A cargo drone's two-stroke engine needs a petrol tank of at least 9.5 litres. It stands on a tray and is lowered out of the fuselage with it. Measure from the middle of the tank's place on the tray, in mm.

1. The opening that the tank is lowered through is 236 wide and reaches 201 forward and 219 aft. The bay is 145 high above the tray, and open behind for the hoses.
2. Two 25 mm straps cross over the tank, 107 ahead of the middle and 93 behind it.
3. Feed, filler and vent hoses arrive from the rear. Each has a spin-welded fitting with a 9.8 spigot and a 22 flange that stands out by 25. Inside the tank, the feed's fitting carries a hose with a weighted pick-up that draws 5 above the floor, and the vent's a hose that ends 5 below the roof.
4. Fuel weighs 0.74 kg per litre, and the tank must hold it at 3.8 g. Pressure stays under 0.1 bar.
5. Leave room for the tank to swell in petrol.
6. 30 tanks a year.

At 30 a year a blow mould is hard to justify, and a welded box has seams to leak. Rotational moulding gives a closed, seamless tank from a simple mould. Polyethylene suits that process, resists petrol and takes spin-welded fittings.

The body is 226 x 380 x 137 mm with a 3 mm wall. Inside, 220 x 374 x 131 mm less the rounded edges is about 10.5 litres. It leaves 5 mm at each side and 8 mm above for swelling and straps. Behind it are 29 mm, so the fittings' 25 mm just clear the opening's edge.

All edges are rounded to 22 mm: powder builds an even wall there, and the straps don't cut in. Three 10 mm holes are drilled in the rear face. The feed is low in the middle, 34 mm below centre; filler and vent are 34 mm above it and 55 mm to either side, so the 22 mm flanges stay well apart. About 2.5 litres lie above the vent's hole and as much below the feed's, so the tank relies on the hoses inside: with them it gives about 9.8 litres, but without the vent's it would fill to only 8. They go in through the holes before their fittings are welded, as the tank has no other opening.

Plain polyethylene lets some petrol vapour through, and the bay needs air.

CAD program (build123d, mm):

```python
"""Fuel tank. The origin is its centre, 68.5 above the tray; y points aft and z up."""

from build123d import *

TANK = (226, 380, 137)
TANK_R = 22
TANK_WALL = 3
TANK_PORTS = ((0, -34), (-55, 34), (55, 34))
FORE = (0, -1, 0)
CUT = Mode.SUBTRACT


def rod(start, along, d, length):
    return Solid.make_cylinder(d / 2, length, Plane(start, z_dir=along))


def drilled(holes):
    """Holes (start, direction, diameter, depth) as solids to cut away."""
    return [rod(*hole[:4]) for hole in holes]


def tank_body(depth=0):
    with BuildPart() as body:
        Box(*(size - 2 * depth for size in TANK))
        fillet(body.edges(), TANK_R - depth)
    return body.part


def tank_holes():
    return [((x, TANK[1] / 2, z), FORE, 10, TANK_WALL + 4) for x, z in TANK_PORTS]


with BuildPart() as tank:
    add(tank_body())
    add([tank_body(TANK_WALL), *drilled(tank_holes())], mode=CUT)

result = tank.part
```
